- Closes one end of a robot's connector box and carries its circuit board on the inner side.
- Coordinates x, z in mm, from the robot's axis and the base's underside.
- The box's end face has corners at (−605, 62), (−452, 62), (−408, 245), (−555, 245) and (−605, 185), rounded 9.
- It has M5 threads at (−596, 73), (−527, 73), (−459, 73), (−439.5, 154.5), (−420, 236), (−485, 236), (−551, 236) and (−596, 182).
- Between lies a 3 mm rubber gasket, to be squeezed evenly to 2.4.
- The board is 116 × 100, centred at (−520, 142), with M3 holes at ±52, ±44. It needs at least 6 mm of air behind it.
- Damp, gritty hall; the box must reach IP65.
- 400 a year.

The lid has to stay flat between its screws, or the gasket leaks. The longest gap is 109 mm, up the rear edge, and I choose 5 mm sheet to span it. The outline follows the box, so no lip catches dirt.

It is flat, so it is laser-cut from 5052 with eight clearance holes of 5.5. A folded rim would add stiffness, but it would need bends along five edges at odd angles.

The board must not bring leaks of its own. Four 4.2 mm holes take blind self-clinching standoffs, 12 long, pressed in from the outer side. They hold the board 7 mm off the lid, and none of its screws passes through to the outside. These four are drilled rather than cut, because a clinched standoff needs a true, round hole. The lid is then tumbled and powder-coated, with these four holes masked on both faces: a coat of 0.07 would narrow them to 4.06, and a standoff must bite into bare metal. The standoffs go in last.

CAD program (CadQuery, mm):

```python
"""Board lid, drawn lying flat: y here is the brief's z. The outer face is at z = 0, the board's side at z = 5."""

import cadquery as cq

CLEARANCE = {3: 3.4, 4: 4.5, 5: 5.5, 6: 6.6, 8: 9, 10: 11, 12: 13.5, 14: 15.5, 16: 17.5, 20: 22, 24: 26}
SHELF_TOP = 62
BOX_OUTLINE = [(-605, SHELF_TOP), (-452, SHELF_TOP), (-408, 245), (-555, 245), (-605, 185)]
LID = 5
LID_SCREWS = [(-596, 73), (-527, 73), (-459, 73), (-439.5, 154.5), (-420, 236), (-485, 236), (-551, 236), (-596, 182)]
BOARD_AT = (-520, 142)


def make_connector_lid():
    return (
        cq.Workplane("XY")
        .polyline(BOX_OUTLINE)
        .close()
        .extrude(LID)
        .edges("|Z")
        .fillet(9)
        .faces(">Z")
        .workplane(origin=(0, 0, LID))
        .pushPoints(LID_SCREWS)
        .hole(CLEARANCE[5])
    )


result = (
    make_connector_lid()
    .faces(">Z")
    .workplane(origin=(*BOARD_AT, LID))
    .rarray(2 * 52, 2 * 44, 2, 2)
    .hole(4.2)  # for self-clinching standoffs
)
```
